A gear on the outside of a toy's beam needs a pivot that a child can push in without tools.

Take the plane midway between beam and gear as datum.
- Beam: from 0.1 to 7.9 mm on one side, with a 4.9 hole and counterbores 6.2 x 0.8 in both faces. The pivot turns here and must stay in. Nothing may stand out beyond the far face.
- Gear hub: from 0.1 to 7.9 on the other side, with a cross hole for 1.85 mm ribs, 4.7 across. A crank's stub enters from outside and reaches inward to 4.05.

The crank carries up to 1.2 N, 20 mm out from the beam. Speed is 82 rpm, dry. Pushing in should take less than 30 N. Two per toy, 200,000 a year.

The two ends do different work. Toward the beam I put a round shank of 4.7 mm, loose by 0.2 in its hole. Toward the gear there is a cross end, 3.95 mm long, which stops 0.1 short of the crank's stub.

Acetal suits both: it runs dry and springs well. The shank is bored 3.1 mm and slit 1.0 mm wide over 6.5 mm, so its halves close as the 5.5 mm lip passes the hole. I expect about 25 N. The lip opens into the far counterbore and, with the pin at its nominal place, ends at 7.8, 0.1 mm inside the beam's far face. A 5.9 mm collar in the near counterbore stops the pin going deeper: it reaches to 0.8 mm and the counterbore's floor lies at 0.9, so a pin pushed home ends at 7.9, flush. With a collar of 0.7 mm and a tip at 7.9 it would stand 0.2 mm out of the far face, where nothing may. Between collar and lip the pin keeps 0.05 mm of end play, so it still turns freely. The bore is blind, which leaves the cross end solid.

The price of easy running is lean: 0.2 mm over 6.2 mm of hole lets the crank's load sag by about 0.8 mm. At this speed that is acceptable.

The part in build123d (millimetres):

```python
"""Stub pin."""

from build123d import *

PITCH = 8.0
LEAD_IN = 0.3
AXLE_D, AXLE_W = 4.7, 1.85  # Technic cross axle, 0.2 loose in a pin hole
CROSS_FILLET = 0.4
PIVOT_D = 4.7
PIN_BORE = 3.1
PIN_L = 7.8  # the collar lets it 0.1 deeper: pushed home, it ends flush with the beam
COLLAR_D, COLLAR_H = 5.9, 0.8
LIP_H = 0.85
LIP_D, LIP_ENTRY = 5.5, 40  # of a long end: about 25 N puts it in, 30 N takes it out
SLIT_W = 1.0
SLIT_L = 6.5
SPACER_D = 7.4
STUB_L = PITCH / 2 - 0.05  # crank and axle share the hub of a gear
FIT = 0.05  # a small step or overlap
UP = Align.CENTER, Align.CENTER, Align.MIN


def cross_section(across, rib):
    with BuildSketch() as cross:
        Rectangle(2 * across, rib)
        Rectangle(rib, 2 * across)
        fillet(cross.vertices().sort_by_distance((0, 0, 0))[:4], CROSS_FILLET + (AXLE_W - rib) / 2)
        Circle(across / 2, mode=Mode.INTERSECT)
    return cross.sketch


def pin_end(shank_d, length, lip_d=LIP_D, entry=LIP_ENTRY):
    """Collar, shank and lip from x = 0. The lip stands out only where the slit lets it give; it holds by a face at 45 degrees."""
    back = (lip_d - PIVOT_D) / 2
    crest = length - LIP_H + back
    with BuildSketch(Plane.YZ.offset(crest)) as lip:
        SlotOverall(lip_d, shank_d)
    with BuildPart() as end:
        extrude(lip.sketch, length - crest, taper=entry)
        extrude(lip.sketch, -back - FIT, taper=45)
        with Locations(Plane.YZ):
            Cylinder(COLLAR_D / 2, COLLAR_H, align=UP)
            Cylinder(shank_d / 2, crest, align=UP)
    return end.part


def pin_room(length, bore_from, slit_l=SLIT_L, slit_w=SLIT_W):
    """Bore and slit of a pin end."""
    with BuildPart() as room:
        with Locations(Plane.YZ.offset(bore_from)):
            Cylinder(PIN_BORE / 2, length - bore_from, align=UP)
        with BuildSketch():
            with Locations((length, 0)):
                SlotOverall(2 * slit_l, slit_w)
        extrude(amount=SPACER_D, both=True)
    return room.part


def axle_end(length):
    """Cross axle from x = 0, its tip chamfered."""
    with BuildPart() as axle:
        extrude(Plane.YZ * cross_section(AXLE_D, AXLE_W), length)
        with BuildSketch():
            Polygon((0, 0), (length, 0), (length, AXLE_D / 2 - LEAD_IN), (length - 2 * LEAD_IN, AXLE_D / 2 + LEAD_IN), (0, AXLE_D / 2 + LEAD_IN), align=None)
        revolve(axis=Axis.X, mode=Mode.INTERSECT)
    return axle.part


axle_length = STUB_L

with BuildPart() as pin:
    add(pin_end(PIVOT_D, PIN_L))
    add(axle_end(axle_length), rotation=(0, 0, 180))
    add(pin_room(PIN_L, COLLAR_H), mode=Mode.SUBTRACT)

result = pin.part
```
